An encoder's glass disc has to be carried on the rear end of a motor shaft, at up to 4,000 rpm. Distances run rearward from a 12 mm shoulder on the shaft.

Behind the shoulder the shaft is 6.995 mm in diameter and ends at 16 mm, with an M3 thread in its end. The disc is 1 mm thick with a 12 mm bore, and its front face must lie at 8.6 mm. A fixed sensor faces it from 10.1 mm. The disc's lines are 89 µm apart, so run-out matters. The light that reads them stays more than 12.1 mm from the axis.

A circuit board with a 14 mm hole lies between 11 and 12.6 mm. With the board fitted, the assembler must turn the disc on the shaft to set its phase, then lock it, without touching the glass. Make 30,000 a year.

The disc must run true and sit at the right distance without gauging. I turn the hub from C360 brass, which cuts cleanly, with the 7 mm bore and the disc seat finished in one chucking.

The front face meets the shaft's shoulder and the disc seat is 8.6 mm behind it, so this one length sets the 0.5 mm gap to the sensor. A 21 mm rim backs the glass and gives the cement a ring 4.5 mm wide, yet stays 1.6 mm inside the light. The 11.98 mm nose centres the disc with 0.02 mm play.

The nose runs on through the board, with 1 mm clearance all round, to 16.5 mm. That is 0.5 mm past the shaft's end, so a central screw and a 9 mm washer press on the hub and not on the shaft. A plain M3 washer, 7 mm across, would drop into the bore. A 2 mm cross hole lies 0.8 mm behind the board. A pin in it turns the hub for phasing before the screw is tightened.

The model, in CadQuery:

```python
"""Disc hub. z runs rearward from the shaft's shoulder; *_AT values run from the motor's mounting face, 119 mm ahead of it."""

import cadquery as cq

LEAD_IN = 0.5
ENCODER_AT = 116
POST_H = 14
HUB_BORE, HUB_D, HUB_RIM_D, HUB_RIM_T, HUB_NOSE_D, HUB_AT, HUB_L = 7, 16, 21, 1.5, 11.98, 119, 16.5
TOMMY_D = 2
TOMMY_AT = 133.4
DISC_T = 1
DISC_GAP = 0.5
SENSOR = (5, 5, 0.9)
BOARD_AT = ENCODER_AT + POST_H
DISC_AT = BOARD_AT - SENSOR[2] - DISC_GAP - DISC_T


def turned(*corners):
    """A solid of revolution from (diameter, z) corners."""
    return (
        cq.Workplane("XZ")
        .polyline([(d / 2, z) for d, z in corners])
        .close()
        .revolve(360, (0, 0), (0, 1))
    )


def hub_profile():
    seat = DISC_AT - HUB_AT
    return [(HUB_D, 0), (HUB_D, seat - HUB_RIM_T), (HUB_RIM_D, seat - HUB_RIM_T), (HUB_RIM_D, seat),
            (HUB_NOSE_D, seat), (HUB_NOSE_D, HUB_L - LEAD_IN), (HUB_NOSE_D - 2 * LEAD_IN, HUB_L)]


hub = turned((HUB_BORE, LEAD_IN), (HUB_BORE + 2 * LEAD_IN, 0), *hub_profile(), (HUB_BORE, HUB_L))

# behind the board: a pin turns the hub to set the disc's phase
hub = hub.cut(
    cq.Workplane("YZ", origin=(0, 0, TOMMY_AT - HUB_AT))
    .circle(TOMMY_D / 2)
    .extrude(HUB_D, both=True)
)

result = hub
```
